Design the spring that presses one copper contact blade of a 630 A switch against its conductors, with about 190 N, open or closed. It lies on the blade's outer face and must push midway between two 4 mm pins that stand 40 mm apart, whose heads hold it down 1.34 mm above that face; the wall of the surrounding rotor is only 2.5 mm from the blade, and the blade is 27 mm wide. At each closing the blade rises by 0.5 mm at one pin, 10,000 times in all, and its copper runs hotter than the 70 °C panel air; 160,000 springs are needed a year.

With 2.5 mm between blade and wall there is no height for a coil spring, but a leaf fits, and the two pins that already cross the blade can hold its ends. It is stamped and bent from 0.8 mm full-hard stainless 301 strip, which is springy as rolled and needs no plating beside warm copper.

The middle is flat for 4 mm and 20 mm wide, and presses on the blade. Two arms rise from it by 1.5 degrees when fitted and end in 4.3 mm holes for the pins. They are bent further in manufacture, and flattening them under the pin heads gives the force.

Each arm carries half, 95 N, over 18 mm. At its root the stress is 6 x 95 x 18 / (20 x 0.8²) = 800 MPa, which calls for hard-rolled strip. The arms taper to 8.5 mm at the pins, where there is little bending, so more of their length flexes.

For its 95 N an arm must be flattened by about 1.2 x 95 x 18³ / (3 x 190,000 x 0.85) = 1.37 mm, where 1.2 allows for the taper. The flat middle arches off the blade and bears on its two edges, which tilts the arms and adds 95 x 18² x 2 / (190,000 x 0.85) = 0.38 mm, so 1.75 mm in all. When the switch opens, the blade sinks by 0.5 mm at one pin and so by 0.25 mm at the middle, which takes off 0.25 / 1.75 = 14% of the force. A spring set to 190 N closed would thus give only about 163 N open, 27 N too little. A bend of 5.5 degrees before fitting would miss by more: its arms would be flattened by only 18 x (tan 5.5° - tan 1.5°) = 1.26 mm, which would give about 137 N closed and 110 N open. So the arms are bent to 7.4 degrees, to be flattened by 1.85 mm when closed, which gives about 201 N closed and 174 N open, both within a tenth of 190 N if the pin heads bear at the pins' centres. The root stress then reaches 800 x 201 / 190 = 850 MPa, so the strip is full-hard 301, which yields at about 965 MPa. The model draws the arms as fitted, at 1.5 degrees, and notes the strip and the bend before fitting. The force is still to be measured, open and closed, before the bend is fixed, as it also depends on where the 5.6 mm pin heads bear on the arms. The sums above let them bear at the pins' centres. At the heads' inner edges, 15.2 mm from the root, an arm needs only 1.10 mm for its 95 N but is flattened by 15.2 x tan 7.4° - 0.54 = 1.43 mm, which would give about 250 N closed. That is almost a third too much, and puts 6 x 125 x 15.2 / (20 x 0.8²) = 890 MPa on the root, still below yield. So 7.4 degrees is only the bend to measure first.

CAD program (FreeCAD, mm):

```python
"""Contact spring. Pivot pin and contact pin hold its ends down; its middle presses a blade with about 190 N, so the hinge is pinched at ON and OFF alike."""

import math

import FreeCAD as App
import Part
from FreeCAD import Vector

PIVOT_D = 4
CONTACT_PIN_AT = (39, -9)
LEAF_T = 0.8  # full-hard 301 strip
LEAF_W = 20
LEAF_END_W = 8.5
LEAF_FLAT = 4
LEAF_R = 10
LEAF_BEND = 1.5  # as fitted; the arms are bent to 7.4 degrees before, until the measured force fixes the bend


def polar(r, angle):
    return r * math.cos(math.radians(angle)), r * math.sin(math.radians(angle))


LEAF_SPAN = math.hypot(*CONTACT_PIN_AT)


def outline(corners, y):
    """A polygon of (x, z) or (x, z, corner radius)."""
    points = [Vector(c[0], y, c[1]) for c in corners]
    turns = []
    for i, corner in enumerate(corners):
        p = points[i]
        if len(corner) == 2:
            turns.append([p])
            continue
        r = corner[2]
        back = (points[i - 1] - p).normalize()
        ahead = (points[(i + 1) % len(points)] - p).normalize()
        half = back.getAngle(ahead) / 2
        reach = r / math.tan(half)
        middle = p + (back + ahead).normalize() * (r / math.sin(half) - r)
        turns.append([p + back * reach, middle, p + ahead * reach])
    edges = []
    for i, turn in enumerate(turns):
        if len(turn) == 3:
            edges.append(Part.Arc(*turn).toShape())
        edges.append(Part.LineSegment(turn[-1], turns[(i + 1) % len(turns)][0]).toShape())
    return Part.Face(Part.Wire(edges))


def about_y(half):
    return half + [(-c[0], *c[1:]) for c in reversed(half)]


def leaf_outline(z):
    end_x, end_y = LEAF_SPAN / 2, LEAF_END_W / 2
    flat_x, flat_y = LEAF_FLAT / 2, LEAF_W / 2
    back = Part.makePolygon([Vector(-end_x, end_y, z), Vector(-flat_x, flat_y, z), Vector(flat_x, flat_y, z), Vector(end_x, end_y, z)])
    right = Part.Arc(Vector(end_x, end_y, z), Vector(end_x + end_y, 0, z), Vector(end_x, -end_y, z)).toShape()
    front = Part.makePolygon([Vector(end_x, -end_y, z), Vector(flat_x, -flat_y, z), Vector(-flat_x, -flat_y, z), Vector(-end_x, -end_y, z)])
    left = Part.Arc(Vector(-end_x, -end_y, z), Vector(-end_x - end_y, 0, z), Vector(-end_x, end_y, z)).toShape()
    return Part.Face(Part.Wire(back.Edges + [right] + front.Edges + [left]))


x, z = polar(LEAF_SPAN, LEAF_BEND)
profile = outline(about_y([(LEAF_FLAT / 2, 0, LEAF_R + LEAF_T), (LEAF_FLAT / 2 + x, z), (LEAF_FLAT / 2 + x, z + LEAF_T), (LEAF_FLAT / 2, LEAF_T, LEAF_R)]), -LEAF_W)
leaf = profile.extrude(Vector(0, 2 * LEAF_W, 0))
leaf = leaf.common(leaf_outline(-LEAF_W / 2).extrude(Vector(0, 0, LEAF_W)))
for side in (-1, 1):
    leaf = leaf.cut(Part.makeCylinder((PIVOT_D + 0.3) / 2, LEAF_W, Vector(side * LEAF_SPAN / 2, 0, -LEAF_W / 2)))

result = leaf
Part.show(result)
```
